A pump's diaphragm is held to its connecting rod at the centre, and this part does the holding from the chamber side. The rubber is 2 mm thick, flat to 7 mm radius, with a 7.2 mm hole, and should be squeezed to 1.5 mm. Beneath it sits a support disc with a 6.1 mm bore. The rod's M4 insert, 8 mm deep, has its face 7.75 mm below the top of the squeezed rubber. At the top of the stroke the chamber roof comes within 1.95 mm of that same rubber face. Suction pulls with 27 N, 75 times a second, in moist air, and no air may leak past into the chamber. It is fitted and removed from above. Each pump takes one; 3,000 are built yearly.

A washer with a screw through it would leave a path for air under the screw's head. I make washer and stud in one piece and drive it with a blind 2.5 mm hexagon socket, so no hole leaves the chamber. It is turned from aluminium to keep the moving mass low, then broached and anodised. The head is 14 mm across and only 1.5 mm thick, which leaves 0.45 mm under the roof. The socket is deeper than that, so it runs down into the 6 mm spigot. The spigot is 7.75 mm long and seats on the rod's insert. That stop sets the rubber's squeeze, whatever the tightening torque. A 3.1 mm neck lets the M4 thread finish clear of the seat; 27 N over its 7.5 mm² is 3.6 MPa, on top of the tightening load. The edge on the rubber is rounded to 1 mm so that it does not cut where the rubber flexes.

The model, in build123d:

```python
"""Retainer."""

from build123d import *

DECK = 27
ROD_L = 21
FOLD_R = 7
DIAPHRAGM_T = 2
SQUEEZED_T = 1.5
RETAINER_T, RETAINER_ROUND, SPIGOT_D, STUD_D, STUD_THREAD, STUD_NECK, STUD_RELIEF = 1.5, 1, 6, 4, 8, 3.1, 1.5
DRIVE_AF, DRIVE_DEPTH = 2.5, 2
ROD_HEAD = DECK + (DIAPHRAGM_T - SQUEEZED_T) / 2  # disc and retainer bite equally into the rubber at mid stroke
SPIGOT_L = ROD_HEAD + SQUEEZED_T - ROD_L


def turned(*points):
    """A body of revolution about Z from its half section (r, z)."""
    with BuildPart() as p:
        with BuildSketch(Plane.XZ):
            Polygon(*points, align=None)
        revolve(axis=Axis.Z)
    return p.part


def ring(outer, bore, z0, z1):
    return turned((bore / 2, z0), (outer / 2, z0), (outer / 2, z1), (bore / 2, z1))


with BuildPart() as p:
    add(ring(2 * FOLD_R, 0, 0, RETAINER_T))
    fillet(p.edges().sort_by(Axis.Z)[0], RETAINER_ROUND)
    add(ring(SPIGOT_D, 0, -SPIGOT_L, 0))
    add(ring(STUD_D, 0, -SPIGOT_L - STUD_THREAD, -SPIGOT_L))
    chamfer(p.edges().sort_by(Axis.Z)[0], (STUD_D - STUD_NECK) / 2)
    add(ring(SPIGOT_D, STUD_NECK, -SPIGOT_L - STUD_RELIEF, -SPIGOT_L), mode=Mode.SUBTRACT)
    with BuildSketch(Plane.XY.offset(RETAINER_T)):  # blind socket for a hex key
        RegularPolygon(DRIVE_AF / 2, 6, major_radius=False)
    extrude(amount=-DRIVE_DEPTH, mode=Mode.SUBTRACT)
    add(ring(DRIVE_AF, 0, RETAINER_T - DRIVE_DEPTH - 0.3, RETAINER_T - DRIVE_DEPTH), mode=Mode.SUBTRACT)

result = p.part
```
